Front wall of the welded lifting box of a seam welder. A long horizontal arm is bolted to its front. Positions are y from the centre line and h from the tabletop's underside.

- Arm's root plate: four M24 bolts at y ±108, h -70 and -365; four M16 jack screws press on the wall at y ±146, h -110 and -325.
- The arm brings a 17 kN m moment that pulls on the upper bolts.
- Box behind, all welded on: side walls with outer faces at y ±297, a 25 mm roof with its top at h +29, a floor with its underside at h -825.
- Also welded to the front: bars for the arm's side screws at y ±200, h -405 to -35, and a block for its height screw at y 0, h -480.
- Two M16 cable glands at y ±228, h -755; an M12 current terminal at y 200, h -560.
- Inside: two air valves, M4 at y 150 and 210, h -620 and -580; a control box, M5 at y -223 and -87, h -625 and -575.
- Welding shop; 20 a year.

The bolts decide the thickness. The upper pair works against the lower jack screws, 255 mm below, so 17 kN m gives 67 kN, or about 33 kN a bolt. The wall is 25 mm thick, which gives each M24 a thread slightly longer than its diameter without nuts inside the box. The upper bolts sit 74 mm below the roof, so the roof's weld takes much of the pull and the plate has little span to bend over.

It is a plain rectangle, 594 by 854 mm, laser-cut from S235, which welds easily and is strong enough here. Its edges end flush with the side walls, roof and floor. Holes are drilled in a jig and tapped, because the arm's bolts have to match the root plate. The M4 and M5 holes for the valves and the control box are drilled from the back and stop at 15 mm, so the front stays closed there.

The part in build123d (millimetres):

```python
"""Mainstay face."""

from itertools import product as grid
from build123d import *

X = Vector(1, 0, 0)


def pm(half, middle=0):
    return middle - half, middle + half


STAY_Y = 297
STAY_TOP = 29
STAY_BOTTOM = -825
FACE_T = 25
GLAND_AT = list(grid(pm(228), [-755]))
VALVE_AT, VALVE_SCREWS = [(150, -600), (210, -600)], pm(20)
ANCHOR_AT = list(grid(pm(108), (-70, -365)))
RETURN_AT = [(150, -190), (200, -560)]  # the welding current's return lead, on the root plate and on the mainstay
CLAMP_BOX_AT = (-155, -600)
CLAMP_BOX_SCREWS = list(grid(pm(68), pm(25)))


def box(xs, ys, zs, mode=Mode.ADD):
    with Locations((min(xs), min(ys), min(zs))):
        Box(*(abs(b - a) for a, b in (xs, ys, zs)), align=Align.MIN, mode=mode)


def rods(d, length, way, starts, mode=Mode.ADD):
    with Locations(*[Plane(start, z_dir=way) for start in starts]):
        Cylinder(d / 2, length, align=(Align.CENTER, Align.CENTER, Align.MIN), mode=mode)


def holes(d, depth, way, mouths):
    rods(d, depth, way, list(mouths), Mode.SUBTRACT)


with BuildPart() as part:
    box((0, FACE_T), pm(STAY_Y), (STAY_BOTTOM, STAY_TOP))
    holes(24, FACE_T, X, [(0, y, h) for y, h in ANCHOR_AT])
    holes(16, FACE_T, X, [(0, y, h) for y, h in GLAND_AT])
    holes(12, FACE_T, X, [(0, *RETURN_AT[1])])
    holes(4, 15, -X, [(FACE_T, y, h + dh) for y, h in VALVE_AT for dh in VALVE_SCREWS])
    holes(5, 15, -X, [(FACE_T, CLAMP_BOX_AT[0] + y, CLAMP_BOX_AT[1] + h) for y, h in CLAMP_BOX_SCREWS])

result = part.part
```
